This is the moving half of a prosthetic knee: it carries the socket and works the damper. Datum: knee axis, X forward, Z up, leg straight.

- Frame: 46.2 free between thrust washers. A bumper's top lies at Z = -6 from X = 24.5 to 34.5; leave just under 1 mm.
- Axle: two needle bearings, 28 outside, 14 wide.
- Damper: pin of 10 at X = -25.7, Z = 3.6, in two bushes 12 x 10. The rod's eye is 16 wide, its neck 10.
- Flexion stops meet the head 11 from that pin.
- Titanium pyramid, pressed in from below: round seats 22.05 (top) and 22.55 (foot), 36 apart, with a 28 x 14 tongue between.
- A receiver tilts on a dome of radius 25, centred at Z = 2.
- Ring magnet, 36 x 31 x 2, on the right face.

Loads: 7.9 kN at the pin, 8.4 kN on the stops, 200 N m at the pyramid. Light, weatherproof; 5,000 a year.

So many seats have to lie true to one axis that the head is milled from solid; those in line are cut in one set-up. 7075-T6 is strong and light, and hard anodising protects the dome from wear.

The head is 46 wide. At the rear a slot 16.4 wide takes the rod's eye and narrows to 11.5 round its neck, which leaves more metal below. The two lugs hold the bushes, each loaded to 3.9 kN / (10 x 10) = 39 MPa. Their outside is an arc of radius 11 about the pin, to suit the stops.

The pyramid's seats are bored 22 and 22.5, 0.05 tight. At 36 mm apart they turn 200 N m into 5.6 kN each. A slot between them keys the tongue against twist.

The nose's underside at Z = -5.2 stands 0.8 over the bumper. The magnet lies in a groove 1 deep. Two M4 ports let grease in between the bearings.

CAD program (build123d, mm):

```python
"""Knee head."""

import math
from build123d import *

def sin(degrees):
    return math.sin(math.radians(degrees))


def cos(degrees):
    return math.cos(math.radians(degrees))


def tan(degrees):
    return math.tan(math.radians(degrees))


SIDES = (1, -1)
UP = (0, 0, 1)
DOWN = (0, 0, -1)
FORE = (1, 0, 0)
AFT = (-1, 0, 0)
LEAD_IN = 0.4
BOND = 0.1  # glue line
CRANK, CRANK_RISE = 26, 8


def crank_pin(flexion):
    """The upper damper pin, from the knee axis."""
    return -CRANK * cos(flexion - CRANK_RISE), -CRANK * sin(flexion - CRANK_RISE)


DOME_R, DOME_BASE, DOME_TOP, DOME_BLEND = 25, 14, 21.5, 2.3
STUD_D = 22
STUD_FOOT_D = 22.5
TONGUE_L = 28
TONGUE_W = 14
TONGUE_H = 28.6
TONGUE_CORNER = 4
HEAD_HALF, BELLY_HALF, HEAD_TOP, LUG_R, LUG_EDGE, HEAD_FILLET = 23, 12, 16, 11, 0.7, 5
BELLY_R, HUB_R, NOSE, NOSE_SIDE, NOSE_UNDER = 23, 17, 34, 31, -5.2
DOME_Z = HEAD_TOP - DOME_BASE
FORK_W, FORK_FLOOR, FORK_LIP, FORK_ROOF, FORK_CORNER, THROAT_W, THROAT_Z = 16.4, -15, -20.5, 14.5, 3.5, 11.5, (-7, -12)
DIMPLE_Y, DIMPLE_D, DIMPLE_DEPTH, DIMPLE_DROP = 15, 5, 1, 2
REBATE_R, REBATE_ARC, REBATE_CUTTER_D, REBATE_W = 9.8, (140, 255), 12, 2
GREASE_Y = 12
GREASE_ANGLE = 226
GREASE_SLANT = 25
NEEDLE_D = 28
NEEDLE_PRESS = 0.03
BUSH_D = 12
MAGNET_BORE = 31
MAGNET_T = 2
MAGNET_SEAT = 1


def outline(points, plane=Plane.XZ):
    with BuildSketch(plane) as sketch:
        with BuildLine():
            Polyline(*points, close=True)
        make_face()
    return sketch.sketch


def bore(at, along, d, depth, point=False, lead_in=0):
    """Cuts a hole from at; point: it ends in a 140 degree drill's cone."""
    mouth = [(d / 2 + lead_in, 0), (d / 2, lead_in)] if lead_in else [(d / 2, 0)]
    cutter = Solid.revolve(outline([(0, 0), *mouth, (d / 2, depth), (0, depth + point * d / 2 * tan(20))]).face(), 360, Axis.Z)
    add(Plane(at, z_dir=along) * cutter, mode=Mode.SUBTRACT)


def side_plane(y):
    """The side view's plane at y."""
    return Plane.XZ.offset(-y)


def head_outline(y):
    """The head from the side at y: lug, flat top, nose and belly. Belly and nose draw in toward the cheeks."""
    share = max(abs(y) - BELLY_HALF, 0) / (HEAD_HALF - BELLY_HALF)
    belly, nose = BELLY_R + share * (HUB_R - BELLY_R), NOSE + share * (NOSE_SIDE - NOSE)
    pin = Vector(*crank_pin(0))
    lug = lambda angle: pin + Vector(cos(angle), sin(angle)) * (LUG_R - max(abs(y) + LUG_EDGE - HEAD_HALF, 0))
    blends = [Vector(way * math.sqrt((belly + HEAD_FILLET) ** 2 - (z - HEAD_FILLET) ** 2), z - HEAD_FILLET) for way, z in ((1, NOSE_UNDER), (-1, lug(270).Y))]
    flats = [centre + Vector(0, HEAD_FILLET) for centre in blends]
    rounds = [centre.normalized() * belly for centre in blends]
    shoulder = lug(115) + Vector(1 / tan(25), 1) * (HEAD_TOP - lug(115).Y)
    with BuildSketch(side_plane(y)) as sketch:
        with BuildLine():
            Polyline(lug(115), shoulder, (22.5 - 6 * share, HEAD_TOP), (nose, 1), (nose, NOSE_UNDER), flats[0])
            RadiusArc(flats[0], rounds[0], -HEAD_FILLET)
            ThreePointArc(rounds[0], (0, -belly), rounds[1])
            RadiusArc(rounds[1], flats[1], -HEAD_FILLET)
            Line(flats[1], lug(270))
            ThreePointArc(lug(270), lug(180), lug(115))
        make_face()
    return sketch.sketch


def dome_radius(z):
    return math.sqrt(DOME_R ** 2 - z ** 2)


def dome_foot(blend):
    """Where a blend round the dome's base runs out."""
    return math.sqrt((DOME_R + blend) ** 2 - (DOME_BASE + blend) ** 2)


def dome_section(centre=0, blend=0):
    foot, crown = (dome_foot(blend), centre + DOME_BASE), (dome_radius(DOME_TOP), centre + DOME_TOP)
    tangent = Vector(0, centre) + Vector(foot[0], DOME_BASE + blend).normalized() * DOME_R
    with BuildSketch(Plane.XZ) as sketch:
        with BuildLine():
            Polyline(foot, (0, foot[1]), (0, crown[1]), crown)
            RadiusArc(crown, tangent, DOME_R)
            if blend:
                RadiusArc(tangent, foot, -blend)
        make_face()
    return sketch.sketch


def fork_outline():
    """The slot for the rod's eye, from behind; it narrows with the eye's neck."""
    half = [(FORK_W / 2, FORK_ROOF), (FORK_W / 2, THROAT_Z[0]), (THROAT_W / 2, THROAT_Z[1]), (THROAT_W / 2, -BELLY_R - 2 * FORK_CORNER)]
    with BuildSketch(Plane.YZ.offset(FORK_FLOOR)) as sketch:
        Polygon(*half[::-1], *[(-y, z) for y, z in half], align=None)
        fillet(sketch.vertices(), FORK_CORNER)
    return sketch.sketch


def tongue_outline(z, play=0):
    with BuildSketch(Plane.XY.offset(z)) as sketch:
        RectangleRounded(TONGUE_L + play, TONGUE_W + play, TONGUE_CORNER + play / 2)
    return sketch.sketch


GREASE_PORTS = [(Vector(BELLY_R, side * GREASE_Y, 0).rotate(Axis.Y, -GREASE_ANGLE), Vector(cos(GREASE_SLANT), side * sin(GREASE_SLANT), 0).rotate(Axis.Y, -GREASE_ANGLE))
                for side in SIDES]
GREASE_TAP_L, GREASE_L = 7, 13
DIMPLES = [(crank_pin(0)[0] - LUG_R, side * DIMPLE_Y, crank_pin(0)[1] - DIMPLE_DROP) for side in SIDES]
MAGNET_GROOVE_W = 3.2
MAGNET_GROOVE_R = (MAGNET_BORE - BOND + MAGNET_GROOVE_W) / 2


def ring(inside, outside, height):
    with BuildPart() as part:
        with BuildSketch():
            Circle(outside / 2)
            Circle(inside / 2, mode=Mode.SUBTRACT)
        extrude(amount=height)
    return part.part


pin_x, pin_z = crank_pin(0)
with BuildPart() as head:
    loft([head_outline(side * y) for side in SIDES for y in (HEAD_HALF, HEAD_HALF - LUG_EDGE, BELLY_HALF)[::side]], ruled=True)
    revolve(dome_section(DOME_Z, DOME_BLEND), Axis.Z)
    extrude(fork_outline(), 30, dir=AFT, mode=Mode.SUBTRACT)
    with Locations((FORK_LIP, 0, 0)):
        Box(30, FORK_W, 30, align=(Align.MAX, Align.CENTER, Align.MIN), mode=Mode.SUBTRACT)
    bore((0, 0, 0), UP, STUD_D, DOME_Z + DOME_TOP)
    bore((0, 0, 0), DOWN, STUD_FOOT_D, BELLY_R)
    extrude(tongue_outline(TONGUE_H / 2, BOND), -TONGUE_H / 2 - BELLY_R, mode=Mode.SUBTRACT)
    for side in SIDES:
        inward = (0, -side, 0)
        bore((0, side * HEAD_HALF, 0), inward, NEEDLE_D - NEEDLE_PRESS, HEAD_HALF, lead_in=LEAD_IN)
        bore((pin_x, side * HEAD_HALF, pin_z), inward, BUSH_D, HEAD_HALF, lead_in=LEAD_IN)
        for y in (HEAD_HALF, FORK_W / 2 + REBATE_W):  # a rebate each side of the band that meets the flexion stop
            with BuildSketch(side_plane(side * y)):
                with BuildLine(mode=Mode.PRIVATE):
                    path = CenterArc((pin_x, pin_z), REBATE_R + REBATE_CUTTER_D / 2, REBATE_ARC[0], REBATE_ARC[1] - REBATE_ARC[0])
                SlotArc(path, REBATE_CUTTER_D)
            extrude(amount=REBATE_W, dir=inward, mode=Mode.SUBTRACT)
    with Locations(side_plane(MAGNET_SEAT - HEAD_HALF)):
        add(ring(MAGNET_BORE - BOND, 2 * MAGNET_GROOVE_R + MAGNET_GROOVE_W, MAGNET_T), mode=Mode.SUBTRACT)
    for mouth in DIMPLES:
        bore(mouth, FORE, DIMPLE_D, DIMPLE_DEPTH, point=True)
    for mouth, way in GREASE_PORTS:
        bore(mouth, -way, 4, GREASE_TAP_L, lead_in=0.8)
        bore(mouth, -way, 3.3, GREASE_L)

result = head.part
```
